This is the container of a throwaway carbon cartridge that plugs into an aquarium filter's outlet. Origin: centre of the outlet's rim; x points out, with the flow.

The outlet's opening is 24 x 18 mm at the rim and narrows inward by 2° a side for 27 mm. Its corner radii are 4.5 mm above and 1.8 mm below. The rim is 27 x 21 mm outside and leans 14°, top forward. The cartridge must hold by a hand's push, tolerate 0.2 mm of size error, pull straight out, and not go in upside down.

It holds 7 g of carbon in 3 to 5 mm grains, about 0.45 g/cm³, and passes 60 L/h. A grille closes the far end permanently at x 32, on a face with the same lean. Its locating lip is 30.6 x 19.1 mm and 1.5 mm deep; its edge is 33.3 x 21.8 mm. 120,000 a year.

The shell is moulded in clear polystyrene, drawn along the flow, with a wall of 1.2 mm. The grille, in the same resin, can then be welded on.

Its plug reaches 10 mm into the outlet with the same 2 degree taper and the same unequal corners, which keep it from entering upside down. It is 0.03 mm a side larger than the opening, so it wedges. The neck's step stands 3 mm clear of the rim, enough for 0.2 mm of size error.

From the plug, the shell steps up to a neck of 26 x 19.6 mm and a body of 33 x 21.5 mm. It only widens toward the open end, so the core draws straight out. Inside are about 17 cm³; at 0.45 g/cm³ that has room for the 7 g.

Five inlet slots, 2 x 14 mm, hold back the 3 mm grains.

The model, in OpenSCAD:

```openscad
// Cartridge shell.

$fn = 96;

SEAT_DRAFT = 0.6;
WEDGE = 0.03;
SPOUT_WALL = 1.5;
MOUTH_W = 27;
MOUTH_H = 21;
MOUTH_R = 2.5;
SLANT = 14;
PLUG_L = 10;
NECK_L = 18;
BODY_L = 14;
NECK_W = 26;
NECK_H = 19.6;
BODY_W = 33;
BODY_H = 21.5;
GAP_W = 2;
GAP_PITCH = 3.3;
SHELL_WALL = 1.2;
INLET_GAPS = 5;
PLUG_TAPER = 2;  // degrees
PLUG_R = 1.8;  // the lower corners' radius
KEY_R = 4.5;  // the upper corners' radius: upside down, the plug won't enter the mouth
STANDOFF = 3;  // the plug wedges short of the neck's step, however its size falls
VOID_ROWS = 4;
VOID_PITCH = 3.5;
SHELL_END = NECK_L + BODY_L;
eps = 0.01;

// What a drafted wall gains over a length.
function lean(length, angle = SEAT_DRAFT) = length * tan(angle);

// The mouth's rim and the cartridge's steps all overhang alike.
module slanted(start, end, width, height) {
    shift = lean(height, SLANT);
    rotate([90, 0, 0])
        linear_extrude(height = 2 * width, center = true)
            polygon([
                [start - shift, -height],
                [end - shift, -height],
                [end + shift, height],
                [start + shift, height],
            ]);
}

// A flaring box along x between two slanted faces; width, height and radii hold at its start.
module duct(width, height, radius, start, end, flare = SEAT_DRAFT, top_radius = undef) {
    run = height / 2;
    length = end - start + 2 * run;
    upper = is_undef(top_radius) ? radius : top_radius;
    intersection() {
        hull()
            for (side = [-1, 1], corner = [[-1, radius], [1, upper]]) {
                r = corner[1];
                translate([start - run, side * (width / 2 - r), corner[0] * (height / 2 - r)])
                    rotate([0, 90, 0])
                        cylinder(h = length, r1 = r - lean(run, flare), r2 = r + lean(length - run, flare));
            }
        slanted(start, end, width, height);
    }
}

// The self-holding, keyed taper that the spout's mouth and the cartridge's plug share.
module plug_form(inset, start, end) {
    grow = lean(start, PLUG_TAPER);
    duct(MOUTH_W + 2 * (grow - inset), MOUTH_H + 2 * (grow - inset), PLUG_R + grow, start, end, PLUG_TAPER, KEY_R + grow);
}

// Plug, neck and body; each runs eps into the next.
module cartridge_body(inset = 0, end = SHELL_END) {
    plug_form(SPOUT_WALL - WEDGE + inset, inset - PLUG_L, STANDOFF + inset + eps);
    duct(NECK_W - 2 * inset, NECK_H - 2 * inset, MOUTH_R - inset, STANDOFF + inset, NECK_L + inset + eps);
    duct(BODY_W - 2 * inset, BODY_H - 2 * inset, MOUTH_R - inset, NECK_L + inset, end);
}

module gaps() {
    for (i = [0 : INLET_GAPS - 1])
        translate([-PLUG_L, (i - (INLET_GAPS - 1) / 2) * GAP_PITCH, 0])
            cube([2 * PLUG_L, GAP_W, VOID_ROWS * VOID_PITCH], center = true);
}

module shell() {
    difference() {
        cartridge_body();
        cartridge_body(SHELL_WALL, SHELL_END + eps);
        gaps();
    }
}

shell();
```
